This frame carries the servo, gear and sliding fingers of a small robot gripper. Datum: the pinion's upright axis and the underside of the cap above; x runs along the jaws.

- Servo: case 40.4 x 20 mm, lying, shaft to the front, centred 10.2 below the datum. Its ears seat 4.4 in front of the axis, with holes 49.5 x 10 apart.
- Rods: two, 3 mm thick and 60 long, 9.5 either side of the axis, 34.5 below.
- Fingers: together 26 wide, reaching x = ±27.3, top 24.1 below. Each has a rib 2 wide and 1.8 high along its outer edge.
- Pinion pin: 4 mm shank, held above the fingers.
- Drive stud: 6 mm, through the front, 29.2 below, moving from x = 7 to 23.3.
- Cap: a socket 6.9 x 13.2 and 7.5 deep just beyond each end of the servo's case, from 4.5 in front of the axis to 8.7 behind it; a 2 mm screw enters each from the end, 3.7 above the datum.
- Load: 15 N a finger at stall, 12.2 below the rods.
- 200 a year, used indoors.

Everything here hangs on three sets of holes keeping their places, so I make the frame in one piece. It is an ABS print, built upright in fine layers, and the holes for rods and pinion pin are reamed afterwards. At 2.97 and 3.97 mm they grip their steel.

The lower block is 60 x 30 mm. A chamber of 55 x 26.4 mm, open below, leaves the fingers 0.2 mm at each end and each side. Two grooves in its roof guide the ribs, so a finger on a single rod can't tip over. The roof is 3.3 mm thick and holds the pinion pin.

Above it stand two posts 40.8 mm apart. The servo drops between them from the top, and four screws go into holes 8.5 mm deep in their front faces. A lug on each post enters the cap and takes its end screw. The slot in the front wall is 6.8 mm wide, which leaves the stud 0.4 mm above and below.

The model, in OpenSCAD:

```openscad
// Gripper frame. z is up and the front faces -y. The brief's datum lies off the origin: the pinion's axis at x = 0, y = 7.5, the cap's underside at z = -10.3.

$fn = 96;
eps = 0.01;

JAW_MOST = 32.55;
PRESS = 0.03;  // the print is reamed this much under a rod or pin
LEAD = 0.4;  // lead-in of the reamed holes
PILOT = 2.3;
SERVO_LONG = 40.4;
SERVO_HOLES = [49.5, 10];
GRIPPER = [60, 30];
GRIPPER_Y = 7.5;
CAP_TOP = -1.2;
CAP_BOTTOM = -10.3;
BLOCK_TOP = -30.7;
BLOCK_BOTTOM = -48.5;
CAP_SCREW_Z = -6.6;
SERVO_FACE = 3.1;
JAW_SERVO_Z = -20.5;
CHAMBER = [55, 26.4];
CHAMBER_TOP = -34;
RODS_Y = 9.5;
RODS_Z = -44.8;
ROD = 3;
JAW_PIN = [7, -39.5];
RIB = [2, 1.8];
RACK_TOP = -34.4;

LUG = [SERVO_LONG / 2 + 0.2, 27, 13];  // the frame's two lugs: from, to, width
PINION_PIN = 4;

back = GRIPPER_Y + GRIPPER.y / 2 - 3;
wall = CHAMBER.y / 2;

module between(x0, x1, y0, y1, r = 0) {
    offset(r = r) offset(delta = -r)
        translate([min(x0, x1), min(y0, y1)])
            square([abs(x1 - x0), abs(y1 - y0)]);
}

module oblong(centre, size, r = 0) {
    between(centre.x - size.x / 2, centre.x + size.x / 2,
            centre.y - size.y / 2, centre.y + size.y / 2, r);
}

module slot(a, b, wide) {
    hull()
        for (p = [a, b])
            translate(p) circle(d = wide);
}

// Extrudes an outline from one level to another.
module slab(start, end) {
    translate([0, 0, start]) linear_extrude(end - start) children();
}

// A bore down from z = 0 with a lead-in at its mouth.
module seat(d, deep) {
    rotate_extrude()
        polygon([
            [0, -deep], [d / 2, -deep], [d / 2, -LEAD],
            [d / 2 + LEAD + eps, eps], [0, eps]
        ]);
}

module body() {
    slab(BLOCK_BOTTOM, BLOCK_TOP)
        oblong([0, GRIPPER_Y], GRIPPER, 3);

    // posts beside the servo
    slab(BLOCK_TOP - eps, CAP_BOTTOM)
        difference() {
            between(-GRIPPER.x / 2, GRIPPER.x / 2, SERVO_FACE, back, 1);
            between(-LUG[0], LUG[0], SERVO_FACE - 1, back + 1);
        }

    // lugs
    slab(CAP_BOTTOM - eps, CAP_TOP - 1.8)
        for (way = [-1, 1])
            between(way * LUG[0], way * LUG[1], SERVO_FACE, SERVO_FACE + LUG[2], 0.8);
}

difference() {
    body();

    // servo screws
    for (x = [-1, 1], z = [-1, 1])
        translate([x * SERVO_HOLES.x / 2, SERVO_FACE - eps, JAW_SERVO_Z + z * SERVO_HOLES.y / 2])
            rotate([-90, 0, 0])
                cylinder(d = PILOT, h = 8.5 + eps);

    // chamber, and the grooves in its roof
    slab(BLOCK_BOTTOM - eps, CHAMBER_TOP)
        oblong([0, GRIPPER_Y], CHAMBER);
    slab(CHAMBER_TOP - eps, RACK_TOP + RIB[1] + 0.3)
        for (way = [-1, 1])
            between(-CHAMBER.x / 2, CHAMBER.x / 2,
                    GRIPPER_Y + way * wall, GRIPPER_Y + way * (wall - RIB[0] - 0.4));

    // slot for the jaw's pin
    rotate([90, 0, 0])
        linear_extrude(GRIPPER.y)
            slot(JAW_PIN, JAW_PIN + [JAW_MOST / 2, 0], 6.8);

    // pinion's pin, with a lead-in at both ends
    translate([0, GRIPPER_Y, BLOCK_TOP])
        seat(PINION_PIN - PRESS, 2);
    translate([0, GRIPPER_Y, CHAMBER_TOP])
        mirror([0, 0, 1])
            seat(PINION_PIN - PRESS, 2);

    // rods
    for (way = [-1, 1], y = [-RODS_Y, RODS_Y])
        translate([way * GRIPPER.x / 2, GRIPPER_Y + y, RODS_Z])
            rotate([0, way * 90, 0])
                seat(ROD - PRESS, (GRIPPER.x - CHAMBER.x) / 2 + 1);

    // cap screws
    translate([0, GRIPPER_Y, CAP_SCREW_Z])
        rotate([0, 90, 0])
            cylinder(d = 1.5, h = 2 * (LUG[1] + eps), center = true);
}
```
